The rotor of a gas-filled 11 kV switch turns in a cast epoxy housing. At the rear it needs a fixed pivot, which also plugs the housing.

- Depths count inward from the housing's rear face, which is flat and 56 mm across.
- The housing has a 25.1 mm bore, 28 mm deep, right through its wall.
- The epoxy rotor begins 28.2 mm deep. In its end is a 16 mm hole, 26 mm deep.
- The pivot goes in from outside, once the rotor is in place.
- The rotor weighs about 4 kg and turns through 120 degrees in two throws, driven by a spring. Nobody can grease the pivot later.
- The SF6 inside is at 0.4 bar gauge and must not leak past the pivot for the switch's life.
- A sheet wall stands 22 mm behind the housing.
- 900 a year.

Turned in one piece, the pivot has three steps: a head, a plug and a spindle. The plug is 25 mm across and 28 mm long, so it fills the bore and ends flush with the inside of the wall. Its 0.05 mm gap all round takes epoxy adhesive, which makes the joint gas-tight. Gas pushes on it with only 0.04 MPa x 495 mm2 = 20 N.

The spindle, 15.9 mm, runs in the rotor's 16 mm hole. It enters by about 24 mm and stops 2 mm short of the bottom, so it never pushes the rotor forward. Half the rotor's weight is 20 N, which on 15.9 x 24 mm is 0.05 MPa; brass on epoxy bears that dry.

The 36 mm head stops against the rear face and so sets the depth while the adhesive cures. It is 4 mm thick and leaves 18 mm to the sheet wall. A 1 mm chamfer leads the spindle into a hole the fitter can't see.

Brass C360 is quickly turned and parted off from bar.

The model, in build123d:

```python
"""Rotor pivot."""

from build123d import *

LEAD_IN = 1
JOURNAL = 25
SPINDLE = 15.9
PIVOT_HEAD = 36
PIVOT_HEAD_H = 4
PIVOT_SEAT = 28
PIVOT_L = 52


def circles(places, diameter):
    with BuildSketch() as sketch:
        with Locations(*places):
            Circle(diameter / 2)
    return sketch.sketch


def prism(sketch, axis, start, end, mode=Mode.ADD):
    """Extrudes a sketch along X (drawn in y, z), Y (drawn in x, z) or Z (drawn in x, y)."""
    low, high = sorted((start, end))
    plane = {"X": Plane.YZ.offset(low), "Y": Plane.XZ.offset(-high), "Z": Plane.XY.offset(low)}[axis]
    extrude(plane.location * sketch, high - low, dir=plane.z_dir, mode=mode)


def boss(diameter, axis, start, end, places=((0, 0),)):
    prism(circles(places, diameter), axis, start, end)


with BuildPart() as part:
    boss(PIVOT_HEAD, "Z", 0, PIVOT_HEAD_H)
    boss(JOURNAL, "Z", -PIVOT_SEAT, 0)
    boss(SPINDLE, "Z", -PIVOT_L, 0)
    chamfer(part.edges().sort_by(Axis.Z)[0], LEAD_IN)

result = part.part
```
